- Packing that sets the tension of a small toothed belt, 360 long, on 90 mm centres.
- It lies between a flat upright plate and the edge of a motor bracket. More packing moves the motor away and tightens the belt.
- Bracket edge: 88 × 12, with M5 threads at ±36 from its middle. The screws come through the upright plate and the packing.
- Nominal packing is 1 mm; the fitter must be able to go up or down from there.
- The thickness must not change in years of clamping, even if dew forms at times.
- 60 a year.

The fitter needs a small, repeatable step. Moving the motor by 0.5 mm lengthens the belt's path by about 1 mm, or 0.3 % of 360. Each shim is 0.5 thick and two make up the nominal 1 mm.

That step alone is too coarse. With pulleys of 40 and 32 teeth at 5 mm pitch, the belt's path at the nominal packing is 360.45, a stretch of 0.45 mm. One shim less leaves the belt 0.55 mm slack; one more stretches it by 1.45 mm, about three times the nominal. So each machine also gets thinner shims of the same outline, two of 0.2 and one of 0.1, ordered with these. Together with the two of 0.5 they give every tenth up to 1.5 mm, and a tenth changes the belt's path by only 0.2 mm. The program builds the thinner ones as `thin_shims`, beside the 0.5 shim that is its result.

It has the full outline of the bracket's edge, 88 × 12. The bracket then sits on a whole face and does not tip under the belt's pull. The two 5.5 holes are closed, so a shim cannot creep out if a screw loosens; the price is that both screws come out to change one.

Stainless 304 needs no coating, which would add to the thickness, and it does not rust in the joint. It is laser cut from sheet bought at the finished thickness.

The part in build123d (millimetres):

```python
"""Belt shim."""

from build123d import *

CLEAR = {3: 3.4, 4: 4.5, 5: 5.5, 6: 6.6, 8: 9, 10: 11, 12: 13.5, 16: 17.5, 20: 22}


def grid(xs, ys):
    return [(x, y) for x in xs for y in ys]


def pair(half, middle=0):
    return [middle - half, middle + half]


MOTOR_PLATE_T = 12
MOTOR_PLATE_SCREWS = pair(36)
SHIM_T = 0.5
THIN_SHIMS = [0.2, 0.2, 0.1]  # for each machine, with two of SHIM_T: every tenth up to 1.5
MOTOR_PLATE_W = 88


def holes(diameter, spots):
    """Round holes in the open sketch."""
    with Locations(*spots):
        Circle(diameter / 2, mode=Mode.SUBTRACT)


def flat_bar(length, width, thickness, *drilled):
    """A bar along x that lies on z = 0, with sets of (diameter, spots) through it."""
    with BuildPart() as bar:
        with BuildSketch():
            Rectangle(length, width)
            for diameter, spots in drilled:
                holes(diameter, spots)
        extrude(amount=thickness)
    return bar.part


def belt_shim(thickness):
    return flat_bar(MOTOR_PLATE_W, MOTOR_PLATE_T, thickness, (CLEAR[5], grid(MOTOR_PLATE_SCREWS, [0])))


thin_shims = [belt_shim(thickness) for thickness in THIN_SHIMS]
result = belt_shim(SHIM_T)
```
